This disc decides how far a braced elbow can straighten. Angles run anticlockwise about the pivot, seen from outside, with 0° along the bolt and the disc at its widest setting.

- It turns clockwise on a 14.05 mm bush through 110°, in 10° steps.
- A 9 mm pin at radius 15.5 mm swings between 110° and 240°. The disc stops it at 240°.
- A sliding bolt, 2.5 mm thick, holds the disc. Its parallel gap, 2.4 mm wide, starts at radius 24.3 mm and takes one tooth.
- The level is 2.7 mm high. The block that guides the bolt is bored 54 mm around the axis.
- A finger knob is bonded on at 165°. Its socket, 2.6 by 5.1 mm, is centred at radius 30.65 mm, from 10.4 to 13.1 mm above the disc's underside. The way up lies between radii 27 and 32.3 mm.
- 20 N m at the stop.
- Greased, unsealed.
- 1,000 a year.

At 20 N m the pin pushes with 1,290 N and the bolt holds one tooth with about 790 N. The tooth decides the material: 420 stainless, 2.5 mm thick, laser-cut, bent and then hardened.

The teeth are 2.2 mm wide with parallel flanks, so the load does not push the bolt out. Full-round roots lower the peak stress, and pointed tips lead the bolt into the nearest step. Twelve settings need fourteen teeth, because the bolt also enters the gaps on both sides of the tooth it holds.

The curved slot is 9.6 mm wide. One end meets the pin about 0.4° past 240°, and the idle end runs 1° beyond the swing. At least 3.3 mm of steel remains between slot and tooth roots.

A 5 mm tab at 165° bends up with a 3.8 mm inside radius, 1.5 times the thickness, and ends in the knob's socket. The bore is 14.2 mm.

The model, in CadQuery:

```python
"""Extension disc."""

from math import cos, degrees, hypot, radians, sin, sqrt, tan
import cadquery as cq

MOST_EXTENSION, MOST_FLEXION = -10, 120
LAST_EXTENSION_STOP, FIRST_FLEXION_STOP = 100, 0
STOP_STEP = 10
BAR_T = 3
WASHER_T = 0.5
DISC_T = 2.5
EXTENSION_Z = BAR_T + WASHER_T  # a shim lies under each disc
LEAD_IN = 0.3
DISC_D, DISC_BORE = 51, 14.2
TEETH_D, ROOT_D, TOOTH_W = 53, 47.2, 2.2  # parallel flanks between a full-round root and a pointed tip
POINT_ANGLE, POINT_R = 70, 0.3  # the slopes of every tip, from the radius: they lead the bolt into the nearest step
FLANK_TOP = TEETH_D / 2 + POINT_R * (1 / sin(radians(POINT_ANGLE)) - 1) - TOOTH_W / 2 / tan(radians(POINT_ANGLE))
STOP_PIN_D = 9
STOP_PIN_R = 15.5
SLOT_PLAY, STRIKE_PLAY = 0.3, 0.1  # beside the stop pin, and ahead of it so that both discs latch on one angle
SLOT_SPARE = 1  # degrees at the idle end of a disc's slot
EXTENSION_TAB = 165
TAB_W, TAB_START, TAB_BEND_R, TAB_TOP = 5, 25.6, 3.8, 16.6
SWING = MOST_FLEXION - MOST_EXTENSION
EXTENSION_TRAVEL, FLEXION_TRAVEL = LAST_EXTENSION_STOP - MOST_EXTENSION, MOST_FLEXION - FIRST_FLEXION_STOP
SLOT_MIDDLE = 180 + (EXTENSION_TRAVEL - FLEXION_TRAVEL) / 2  # between the last teeth of the two discs


def turned(x, y, angle):
    """The point (x, y), turned about the disc's axis."""
    a = radians(angle)
    return x * cos(a) - y * sin(a), x * sin(a) + y * cos(a)


def teeth(first, last):
    """A toothed rim, with a tooth at every step from one angle to the other."""
    half, point = radians(STOP_STEP / 2), radians(POINT_ANGLE)
    flank = TOOTH_W / 2
    root_r = (ROOT_D / 2 * sin(half) - flank) / (1 - sin(half))
    root_x = (ROOT_D / 2 + root_r) * cos(half)  # where a flank runs into the round root
    rim_x = sqrt((DISC_D / 2) ** 2 - flank**2)  # where an outermost flank meets the plain rim
    tip_x, tip_y = TEETH_D / 2 - POINT_R * (1 - sin(point)), POINT_R * cos(point)

    rim = cq.Workplane("XY").moveTo(*turned(rim_x, -flank, first))
    for angle in range(first, last + 1, STOP_STEP):
        if angle > first:
            rim = rim.threePointArc(turned(ROOT_D / 2, 0, angle - STOP_STEP / 2), turned(root_x, -flank, angle))
        rim = (
            rim.lineTo(*turned(FLANK_TOP, -flank, angle))
            .lineTo(*turned(tip_x, -tip_y, angle))
            .threePointArc(turned(TEETH_D / 2, 0, angle), turned(tip_x, tip_y, angle))
            .lineTo(*turned(FLANK_TOP, flank, angle))
            .lineTo(*turned(root_x if angle < last else rim_x, flank, angle))
        )
    return rim.threePointArc(
        turned(DISC_D / 2, 0, (first + last) / 2 + 180), turned(rim_x, -flank, first)
    ).close()


def pin_slot(play, start, end):
    """The stop pin's way between two angles."""
    r = STOP_PIN_D / 2 + play
    inner, outer, middle = STOP_PIN_R - r, STOP_PIN_R + r, (start + end) / 2
    return (
        cq.Workplane("XY")
        .moveTo(*turned(outer, 0, start))
        .threePointArc(turned(outer, 0, middle), turned(outer, 0, end))
        .threePointArc(turned(STOP_PIN_R, r, end), turned(inner, 0, end))
        .threePointArc(turned(inner, 0, middle), turned(inner, 0, start))
        .threePointArc(turned(STOP_PIN_R, -r, start), turned(outer, 0, start))
        .close()
    )


tab = EXTENSION_TAB
z = EXTENSION_Z
strike = SLOT_MIDDLE + SWING / 2 - degrees((SLOT_PLAY - STRIKE_PLAY) / STOP_PIN_R)

disc = (
    teeth(-STOP_STEP, EXTENSION_TRAVEL + STOP_STEP)
    .extrude(DISC_T)
    .faces(">Z")
    .workplane(origin=(0, 0, 0))
    .cskHole(DISC_BORE, DISC_BORE + 2 * LEAD_IN, 90)
)

bent_tab = (
    cq.Workplane("XZ")
    .moveTo(STOP_PIN_R, 0)
    .lineTo(TAB_START, 0)
    .tangentArcPoint((TAB_START + TAB_BEND_R + DISC_T, DISC_T + TAB_BEND_R), relative=False)
    .lineTo(TAB_START + TAB_BEND_R + DISC_T, TAB_TOP - z)
    .lineTo(TAB_START + TAB_BEND_R, TAB_TOP - z)
    .lineTo(TAB_START + TAB_BEND_R, DISC_T + TAB_BEND_R)
    .tangentArcPoint((TAB_START, DISC_T), relative=False)
    .lineTo(STOP_PIN_R, DISC_T)
    .close()
    .extrude(TAB_W / 2, both=True)
    .rotate((0, 0, 0), (0, 0, 1), tab)
)

slot = pin_slot(SLOT_PLAY, SLOT_MIDDLE - SWING / 2 - SLOT_SPARE, strike).extrude(DISC_T)

result = disc.union(bent_tab).cut(slot)
```
